Operators use a small control panel set into the corner of a vehicle; it carries two 22 mm operators and a display, and must come off from the front for wiring. From the body's corner (across, back, height), the recess is open from height 118 to 255, its rear plate stands 150 mm back with M5 threads at 16 mm across, and an inner cheek has M5 threads at 375 mm across in an edge 18 mm back, all at heights 140 and 233. The operators sit at 74 and 318 mm across and the display at 198, all at height 190 and 15 mm back; the display's body is 76 × 42 mm with M3 screws 90 mm apart, a stop button may be struck with 200 N, and 120 panels are needed a year.

The two rows of threads lie 132 mm apart in depth, so the panel is folded to reach both: a front face, a return running back, and a 30 mm tab on the rear plate. The return stands 36 mm in from the vehicle's side. That leaves the tab's screws in the open, where a key reaches them from the front.

Sheet of 3 mm S235 is stiff enough. A blow of 200 N at the button near the cheek gives 200 × 282 × 57/339 = 9,500 N mm. Beside the button's hole 113 mm of height remain, or 169 mm³, so the sheet sees 56 MPa.

The panel is 135 mm high, 1 mm short of the recess at top and bottom. Both operators get 22.3 mm holes, the display a 77 × 43 mm window with two M3 threads, and the four fixing holes are 5.5 mm. It is laser-cut, folded to 4 mm inside radius and powder coated.

The model, in CadQuery:

```python
"""Desk panel."""

import cadquery as cq

HALF_L = 1250
SKIN, BEND_R, SEAM = 3, 4, 2  # panel sheet, its inner bend radius, gap between panels
END_FACE = 1235
BUMPER_TOP = 118
CHEEK_T = 10
BACK_T = 8
DESK_W = 380
HEAD_Z = 255
CORNER_BOLT_Z = (140, 233)
DESK_IN, DESK_TAB, DESK_SCREW_X = 36, 30, 16  # the desk panel stands back from the side
DESK_Z, DESK_BUTTONS, DESK_DISPLAY = 190, (74, 318), 198
SMALL_DISPLAY_SIZE = (100, 54)
BUTTON_HOLE = 22.3  # IEC 60947-5-1
PLATE = 12
END_Y = 1080
NOSE_Y = END_Y + PLATE
CORNER_D = HALF_L - NOSE_Y
CLEAR = {3: 3.4, 4: 4.5, 5: 5.5, 6: 6.6, 8: 9, 10: 11, 12: 13.5, 16: 17.5, 20: 22}


def pair(pitch, centre=(0, 0)):
    return [(centre[0] + i * pitch / 2, centre[1]) for i in (-1, 1)]


def display_opening(size):
    return (
        cq.Sketch()
        .rect(size[0] - 23, size[1] - 11)
        .vertices()
        .fillet(2)
        .reset()
        .push(pair(size[0] - 10))
        .circle(1.5)
        .reset()
    )


DESK_FACE = HALF_L - END_FACE
DESK_SCREWS = [(DESK_SCREW_X, CORNER_D - BACK_T - SKIN), (DESK_W - CHEEK_T / 2, DESK_FACE)]

back, low = CORNER_D - BACK_T, BUMPER_TOP + SEAM / 2
height = HEAD_Z - BUMPER_TOP - SEAM


def bend_edge(x, y):
    """Selects the upright edge at x, y."""
    return cq.selectors.NearestToPointSelector((x, y, low + height / 2))


# the folded sheet
panel = (
    cq.Workplane("XY", origin=(0, 0, low))
    .polyline(
        [
            (DESK_IN - DESK_TAB, back - SKIN),
            (DESK_IN, back - SKIN),
            (DESK_IN, DESK_FACE),
            (DESK_W, DESK_FACE),
            (DESK_W, DESK_FACE + SKIN),
            (DESK_IN + SKIN, DESK_FACE + SKIN),
            (DESK_IN + SKIN, back),
            (DESK_IN - DESK_TAB, back),
        ]
    )
    .close()
    .extrude(height)
    .edges(bend_edge(DESK_IN, back - SKIN) + bend_edge(DESK_IN + SKIN, DESK_FACE + SKIN))
    .fillet(BEND_R)
    .edges(bend_edge(DESK_IN + SKIN, back) + bend_edge(DESK_IN, DESK_FACE))
    .fillet(BEND_R + SKIN)
)

# display and buttons
panel = (
    panel.copyWorkplane(cq.Workplane("XZ", origin=(DESK_DISPLAY, DESK_FACE, DESK_Z)))
    .placeSketch(display_opening(SMALL_DISPLAY_SIZE))
    .cutBlind(-SKIN)
)
panel = (
    panel.copyWorkplane(cq.Workplane("XZ", origin=(0, DESK_FACE, 0)))
    .pushPoints([(x, DESK_Z) for x in DESK_BUTTONS])
    .circle(BUTTON_HOLE / 2)
    .cutBlind(-SKIN)
)

# screw holes
for x, y in DESK_SCREWS:
    panel = (
        panel.copyWorkplane(cq.Workplane("XZ", origin=(0, y, 0)))
        .pushPoints([(x, z) for z in CORNER_BOLT_Z])
        .circle(CLEAR[5] / 2)
        .cutBlind(-SKIN)
    )

result = panel
```
